Design the lower shell of a delivery robot's head. Datum: underside of the steel plate that lies in it, midway between the sides and 270 behind the upper shell's front edge; (x right; y rear), z up, mm.

Plate: windows x ±62–170, y −180 to 150; M5 nuts (±182; −130, 135); flanges pass down at x ±194–199, y −68 to 110, with nuts that reach in to x ±191.5; nuts hang 3 low at (±40; −212), (−178, −122; 187.5). Upper shell: meets yours at z 25, outline x ±229, y −270 to 215, corners 80 front, 60 rear; 7 mm bosses (±148; −150, 70) end at z 47, for 3.5 x 13 screws from below.

Uprights end at z −3.5; cables rise at (±213; 144). Speakers: 50 mm (±112; −45). Sensor beams, 35° from plumb, cross the floor at (±140; −233), (±50; 205). Bolt (−150; 187.5), 18 mm pin collar (190; 189), M12 switch (−80; 183), whose nut, 16 mm over its corners, hangs 3.5 low. Rear face: M16 buttons at x 0 and 110, z 12.5. Front: lamp, ±92 wide at the foot, ±70 at z 25.

1,000 a year.

Many openings in a visible tray call for injection moulding. I choose PC-ABS, tough enough for a shell that holds the stop button, and paint it. The wall is 3 mm, which leaves 0.5 mm over the uprights.

Most openings lie in the floor and form in the direction of draw. The two 16.5 mm button holes lie across it, in the rear wall, and are drilled afterwards, which saves a slide.

The upper shell's bosses end 47 mm up, but their screws are only 13 mm long. So four wells rise from the floor and let the screws sit deep inside. A shallow socket on each well takes a boss and locates the upper shell.

The front slopes back 26 mm toward its foot, so the lamp's opening lies under a brow. Each speaker has a locating ring and seven slots, 4.5 mm wide. The sensors get 12 mm windows where their beams cross the floor.

The part in build123d (millimetres):

```python
"""Head floor. Heights count from the ground: the brief's z 0 is z 855 here; x and y agree."""

import functools
import math
from build123d import *

WALL = 3  # floor and sides
SHEET = 2.5  # the steel plate
M5_CLEAR = 5.5
PILOT_CLEAR = 4
BOSS_D = 7
NUT_D = 8.7
SENSOR_D = 12
BUTTON_HOLE = 16.5  # for a barrel M16
INNER_X = 199
SIDE_T = 3
OUTER_X = 229
SKIN_X = INNER_X + SIDE_T
MAST_Y = 144
MAST_T = 20
MAST_LAND = 6
MAST_WALL = 3
SHIM = 2
COLLAR_D = 18
JOURNAL_D = 10
HINGE = (190, 189)
KEEPER_X = -150
TARGET = (-80, HINGE[1])
DOOR_SWITCH = (TARGET[0], TARGET[1] - SENSOR_D / 2)  # the M12 switch
BOLT_D = 7
LATCH_EARS = 28
LATCH = (KEEPER_X, HINGE[1] - (JOURNAL_D - BOLT_D) / 2)  # the bolt
HEAD_FRONT, HEAD_REAR, HEAD_FRONT_R, HEAD_REAR_R = -270, 215, 80, 60
HEAD_Z = 852
SEAM_Z = 880
CHIN = 26
HEAD_PLATE_Z = HEAD_Z + WALL
FLOOR_SCREWS = [(x, y) for x in (-182, 182) for y in (-130, 135)]
WELLS, WELL_TOP = [(x, y) for x in (-148, 148) for y in (-150, 70)], 902
SPEAKERS, SPEAKER_D = [(-112, -45), (112, -45)], 50
GRILLE = [(7 * k, half) for k, half in zip(range(-3, 4), (7, 16, 20, 21, 20, 16, 7))]  # each slot's place and half length
LIGHT_FOOT = 92
LIGHT_HEAD = 56
LIGHT_TOP = 897
BRACKET_Y = -230
BRACKET_SCREWS = [(x, BRACKET_Y + 18) for x in (-40, 40)]
ESTOP_Z, RELEASE_X = 867.5, 110  # the brake release is beside the stop button, under the thumb of a hand that pushes
DROP_TILT, DROP_FRONT, DROP_REAR = 35, (135, -212, 14), (42, 185, 157)  # from plumb; the steel plate holds each sensor on a bent tab: x and y of a right tab's bend, and its heading from straight ahead
TAB_ARM = 16
DROP_WINDOW = 12
UP = (0, 0, 1)
DOWN = (0, 0, -1)
RIGHT = (1, 0, 0)
SIDES = (-1, 1)


def lean(height, degrees=1.0):
    return height * math.tan(math.radians(degrees))


def tilted(origin, degrees):
    """A plane whose normal leans from +z toward the rear."""
    return Plane(origin, x_dir=RIGHT, z_dir=(0, math.sin(math.radians(degrees)), math.cos(math.radians(degrees))))


ESTOP_PLANE = tilted((0, HEAD_REAR - lean(SEAM_Z - ESTOP_Z, 2), ESTOP_Z), 92)


def outline(corners, inset=0.0, plane=Plane.XY):
    """A polygon with round corners (u, v, radius), counter-clockwise, moved in by inset (one value, or one for each side)."""
    count = len(corners)
    insets = inset if isinstance(inset, tuple) else (inset,) * count
    points = [Vector(u, v) for u, v, _ in corners]
    ways = [(points[(k + 1) % count] - points[k]).normalized() for k in range(count)]
    ends = []
    for k, (point, corner) in enumerate(zip(points, corners)):
        before, after = ways[k - 1], ways[k]
        sine = before.cross(after).Z
        point += (before * -insets[k] + after * insets[k - 1]) / sine
        radius = corner[2] and max(corner[2] - math.copysign(1, sine) * min(insets[k - 1], insets[k]), 0.6)
        half = math.acos(before.dot(after)) / 2
        crest = point + (after - before).normalized() * radius * (1 / math.cos(half) - 1)
        ends.append((point - before * radius * math.tan(half), crest, point + after * radius * math.tan(half), radius))
    edges = []
    for k, (start, crest, end, radius) in enumerate(ends):
        edges += [Edge.make_three_point_arc(start, crest, end)] if radius else []
        edges.append(Edge.make_line(end, ends[(k + 1) % count][0]))
    return Face(Wire(edges)).moved(Location(plane))


def oblong(u0, u1, v0, v1, radius=0):
    return [(u0, v0, radius), (u1, v0, radius), (u1, v1, radius), (u0, v1, radius)]


def mirrored(half):
    """The corners of a symmetric outline from those of its right half."""
    return half + [(-u, v, radius) for u, v, radius in reversed(half)]


def tapered(corners, rows, plane=Plane.XY, blends=()):
    """A solid through rows (height over the plane, inset of the outline); blends (height, radius) round its creases."""
    solid = Solid.make_loft([outline(corners, inset, plane.offset(height)).outer_wire() for height, inset in rows], ruled=True)
    for height, radius in blends:
        solid = solid.fillet(radius, [e for e in solid.edges() if all(abs(plane.to_local_coords(e @ t).Z - height) < 1e-3 for t in (0, 0.5, 1))])
    return solid


def prism(corners, start, end, plane=Plane.XY, inset=0.0):
    return Solid.extrude(outline(corners, inset, plane.offset(start)), plane.z_dir * (end - start))


def rod(start, way, diameter, length, draft=0.0):
    """A round body from start along way; with draft it widens as it goes."""
    plane = Plane(start, z_dir=way)
    if draft:
        return Solid.make_cone(diameter / 2, diameter / 2 + lean(length, draft), length, plane)
    return Solid.make_cylinder(diameter / 2, length, plane)


def holes(points, diameter, plane=Plane.XY, span=(-1000, 1000)):
    """Drills the piece under construction at points of a plane, over span along its normal."""
    add([rod(plane.from_local_coords((u, v, span[0])), plane.z_dir, diameter, span[1] - span[0]) for u, v in points], mode=Mode.SUBTRACT)


LATCH_SCREWS = [(LATCH[0] + s * LATCH_EARS, LATCH[1]) for s in SIDES]
HALF = SHEET / 2


def both(shape):
    return [shape, shape.mirror(Plane.YZ)]


HEAD_PLAN = mirrored([(OUTER_X, HEAD_FRONT, HEAD_FRONT_R), (OUTER_X, HEAD_REAR, HEAD_REAR_R)])
LIGHT = mirrored([(LIGHT_FOOT, HEAD_Z + 1, 3), (LIGHT_HEAD, LIGHT_TOP, 10)])
HEAD_FLANGE_Y = (-68, 110)


def tab_plane(side, x, y, heading):
    """Upright through a drop sensor's tab, about the middle of its bend: u runs outward, v up."""
    out = Vector(side * math.sin(math.radians(heading)), -math.cos(math.radians(heading)), 0)
    return Plane((side * x, y, HEAD_PLATE_Z + HALF), x_dir=out, z_dir=out.cross(Vector(UP)))


def tab_seat(tab):
    """The underside of a tab, about its hole: u runs up the tab, and the normal is the sensor's beam."""
    along = tab.x_dir * math.cos(math.radians(DROP_TILT)) + tab.y_dir * math.sin(math.radians(DROP_TILT))
    beam = along.cross(tab.z_dir)
    return Plane(tab.origin + along * TAB_ARM + beam * HALF, x_dir=along, z_dir=beam)


def beam_at(seat, z):
    """x and y of a drop sensor's beam at a height."""
    point = seat.origin + seat.z_dir * (z - seat.origin.Z) / seat.z_dir.Z
    return point.X, point.Y


TABS = [tab_plane(s, *bend) for bend in (DROP_FRONT, DROP_REAR) for s in SIDES]
DROP_SEATS = [tab_seat(tab) for tab in TABS]


def light_opening():
    room = prism(mirrored([(LIGHT_FOOT, HEAD_Z + 1, 0), LIGHT[1]]), -BRACKET_Y - 3, 300, Plane.XZ, (-0.6, -0.6, -0.6, -4))
    return room.split(tilted((0, BRACKET_Y + 1, HEAD_PLATE_Z), 85), Keep.BOTTOM)


@functools.cache
def head_floor_body(wall=0):
    """The head under its seam, with a chin in front."""
    high = SEAM_Z - HEAD_Z
    slopes = [2 / high, lean(1, 2), 2 / high, CHIN / high]
    inset = lambda z: tuple(slope * (SEAM_Z - z) + wall * math.hypot(1, slope) for slope in slopes)
    with BuildPart() as body:
        add(tapered(HEAD_PLAN, [(HEAD_Z + wall, inset(HEAD_Z + wall)), (SEAM_Z + wall, inset(SEAM_Z + wall))]))
    return body.part


def screw_wells(wall=0):
    return [rod((x, y, WELL_TOP - WALL + wall), DOWN, 8.5 + 1.6 * wall, WELL_TOP - WALL + wall - HEAD_Z, 1) for x, y in WELLS]


def head_floor_moulding():
    with BuildPart() as shell:
        add(head_floor_body())
        add(head_floor_body(WALL), mode=Mode.SUBTRACT)
        add(screw_wells(WALL))
        add([rod((x, y, WELL_TOP + 2.5), DOWN, BOSS_D + 4.5, 2.5, 3) for x, y in WELLS])  # sockets, which locate the top by its bosses
        add([rod((x, y, WELL_TOP), UP, BOSS_D + 0.4, 2.5, 8) for x, y in WELLS], mode=Mode.SUBTRACT)
        add(screw_wells() + [light_opening()], mode=Mode.SUBTRACT)
        for x, y in SPEAKERS:
            add(rod((x, y, HEAD_PLATE_Z + 2.5), DOWN, SPEAKER_D + 4, 2.5, 2))
            add(rod((x, y, HEAD_PLATE_Z), UP, SPEAKER_D + 0.4, 3, 2), mode=Mode.SUBTRACT)
            add([prism(oblong(x - half, x + half, y + step - 2.25, y + step + 2.25, 2), HEAD_Z, HEAD_PLATE_Z) for step, half in GRILLE], mode=Mode.SUBTRACT)
        add(both(prism(oblong(INNER_X - 7 - SHIM, INNER_X + 0.5, HEAD_FLANGE_Y[0] - 1, HEAD_FLANGE_Y[1] + 1, 1), HEAD_Z, HEAD_PLATE_Z)), mode=Mode.SUBTRACT)
        add(both(prism(oblong(SKIN_X + MAST_LAND, SKIN_X + MAST_T - MAST_WALL, MAST_Y - 17, MAST_Y + 17, 3), HEAD_Z, HEAD_PLATE_Z)), mode=Mode.SUBTRACT)
        holes(WELLS, PILOT_CLEAR)
        holes(FLOOR_SCREWS, M5_CLEAR + 1)
        holes([LATCH, *LATCH_SCREWS, *BRACKET_SCREWS], NUT_D + 2)
        holes([HINGE], COLLAR_D + 2)
        holes([DOOR_SWITCH], SENSOR_D + 5)
        holes([beam_at(seat, HEAD_Z + WALL / 2) for seat in DROP_SEATS], DROP_WINDOW, span=(HEAD_Z, HEAD_PLATE_Z))
    return shell.part


with BuildPart() as shell:
    add(head_floor_moulding())
    holes([(0, 0), (RELEASE_X, 0)], BUTTON_HOLE, ESTOP_PLANE, (-WALL - 1, 1))  # stop button and brake release

result = shell.part
```
